The steel lifting arm of a wrapping robot needs a smooth skin on its far side, in the robot's yellow. 300 a year, with little money for tools.

Datum: the arm's middle plane and its pivot axis; x runs to the wrist at 1,010 mm, y up.
- The steel is a plate whose outer face is 51 mm out. Its outline lies 70 mm outside the triangle (0, 0), (260, −28), (1,010, 0).
- M4 posts end 62 mm out, at (226, 25), (520, −50) and (880, −30).
- At pivot and wrist, M10 screw heads of 17.5 mm reach 65.5 mm out and must stay accessible.
- A rubber strip, 20 mm wide and 5 mm thick, runs along the arm's back on the middle plane. Another like it runs along the underside, from x = 312 to 892 mm.
- Below the pivot and round the wrist, steel cheeks swing past, up to 45 mm out.

People brush against it; it carries nothing.

A shallow tray over 1.1 m long, at 300 a year, is a case for vacuum forming: one cheap tool, and ABS coloured right through. The sheet is 3 mm. It is drawn over a male tool, which keeps the inside to size; the face stays near 3 mm, and the walls, drawn here at 3 mm, thin to about half. That will do for a skin that carries nothing.

The flat face is 65 mm out, so its inside rests on the posts at 62 mm. A 5.5 mm hole in the middle and a slot at each end take M4 screws, and two 22 mm holes let the M10 heads through. All have room for the plastic to grow with heat: ABS gains about 0.08 mm per metre and kelvin on steel. Over the 1,010 mm between the M10 heads, 19 mm holes would have 1.5 mm of play, gone after 19 K; the 4.5 mm of the 22 mm holes is good for over 50 K. The outer two M4 screws are 654 mm apart along the arm, and in round 5.5 mm holes their play would be gone after 29 K. So the slots lie along the arm, 5.5 mm wide and 7 mm long, and their 3 mm of play is good for over 50 K too.

The walls have 3° of draft and reach back to 10.3 mm from the middle plane, 0.3 mm short of the rubber strips, which close the gap along the back and the underside. There the outline is 76.5 mm from the triangle. At the steel plate's outer face the draft still leaves over 1 mm of clearance inside. The face runs into the wall with a 10 mm radius, kind to hands and to the hot sheet.

Where the cheeks swing past, the wall is trimmed back to 50 mm out, 5 mm clear of them.

The part in CadQuery (millimetres):

```python
"""Far cover."""

import cadquery as cq

DRAFT = 3
WALL = 3
ARM_L = 1010
BELLY = (260, -28)  # where the arm is deepest
FRAME_HALF = 47
SPINE_END = ARM_L - 40
COVER_R = 76.5
COVER_HALF = 65
COVER_EDGE = 10
STRIP_W = 20
COVER_POSTS = [(226, 25), (520, -50), (880, -30)]
COVER_SLOT = 7  # length of the outer two posts' slots: the plastic grows along the arm

CLEAR = {3: 3.4, 4: 4.5, 5: 5.5, 6: 6.6, 8: 9, 10: 11, 12: 13.5}

COVER_RIM, COVER_CUT = STRIP_W / 2 + 0.3, FRAME_HALF + 3
COVER_HOLES = [(22, (0, 0)), (22, (ARM_L, 0)), (CLEAR[5], COVER_POSTS[1])]


def cover_form(grow):
    return (
        cq.Workplane("XY", origin=(0, 0, COVER_RIM))
        .polyline([(0, 0), BELLY, (ARM_L, 0)])
        .close()
        .offset2D(COVER_R + grow)
        .extrude(COVER_HALF + grow - COVER_RIM, taper=DRAFT)
        .faces(">Z")
        .edges()
        .fillet(COVER_EDGE + grow)
    )


def cover_reliefs():
    """Where the cover's wall is cut back for the steel cheeks, below the pivot and round the wrist."""
    return (
        cq.Workplane("XY")
        .polyline([(-110, 30), (-110, -130), (290, -130), (290, -40), (0, 30)])
        .close()
        .polyline([(ARM_L - 120, -130), (ARM_L + 110, -130), (ARM_L + 110, 110), (SPINE_END, 110), (SPINE_END, 0), (ARM_L - 120, 0)])
        .close()
        .extrude(COVER_CUT)
    )


def make_near_cover():
    cover = (
        cover_form(0)
        .cut(cover_form(-WALL))
        .cut(cover_reliefs())
        .faces(">Z")
        .workplane(origin=(0, 0, COVER_HALF))
    )
    for d, point in COVER_HOLES:
        cover = cover.moveTo(*point).hole(d, WALL)
    return (
        cover.pushPoints([COVER_POSTS[0], COVER_POSTS[2]])
        .slot2D(COVER_SLOT, CLEAR[5])
        .cutBlind(-WALL)
    )


result = make_near_cover().mirror("XY")
```
